A forestry head's roof slopes at 35° and has a 600 × 200 mm opening with 40 mm corners, through which a fitter reaches the hoses; it needs a lid that keeps out rain, chips and branches and that one hand can lift. Measured from the opening's centre, two 16 mm weld-on hinge barrels lie 230 mm to each side with their common axis 142 mm down the slope and 8 mm above the roof, and one M8 thread in the roof lies on the centre line, 117 mm up the slope. The lid carries no working load, and 40 are needed a year.

The lid only has to cover the hole and stay light, so it is a flat S355 plate, 4 mm thick and laser cut. At 660 × 270 mm it laps the roof by 30 mm at the sides and 35 mm above and below. Rain that falls on the lid runs off over its lower edge, but water that comes down the roof meets the upper edge, where nothing seals the lap, and can creep under it into the opening. So the lid alone doesn't keep out rain, and the roof's designer is asked for a 10 × 10 mm steel bar, 690 mm long, that lies level on the roof, 25 mm above the lid and welded all along. It leads this water past both sides, 15 mm clear of the lid. The lid's upper edge swings 277 mm from the hinge axis and the bar lies 302 mm from it, so the lid still opens freely. Only the rain that falls on the bar and on the 25 mm between it and the lid still reaches the lap: at 10 mm an hour this is less than 0.2 L an hour, of which a little may drip on the hoses. The lid weighs about 5.5 kg; in 8 mm it would be 11 kg, too much for one hand at arm's length.

The lower edge ends 135 mm from the centre, where it just meets the hinge barrels and can be welded to them. The corners have a 50 mm radius, so that they don't catch sleeves or twigs. A single 9 mm hole takes the M8 bolt. It lies 18 mm inside the upper edge, over solid roof and not over the opening.

The part in CadQuery (millimetres):

```python
"""Hatch. The origin lies 215 mm up the slope from the opening's centre; y points up the slope, and z = 0 is the lid's underside."""

import cadquery as cq

CLEAR = {3: 3.4, 4: 4.5, 5: 5.5, 6: 6.6, 8: 9, 10: 11, 12: 13.5, 16: 17.5}
HATCH = (0, -215)
HATCH_SIZE = (660, 270)
HATCH_T = 4
HATCH_BOLT = (0, HATCH[1] + HATCH_SIZE[1] / 2 - 18)

result = (
    cq.Workplane("XY")
    .center(*HATCH)
    .rect(*HATCH_SIZE)
    .extrude(HATCH_T)
    .edges("|Z")
    .fillet(50)
    .cut(cq.Workplane("XY").center(*HATCH_BOLT).circle(CLEAR[8] / 2).extrude(HATCH_T))
)
```
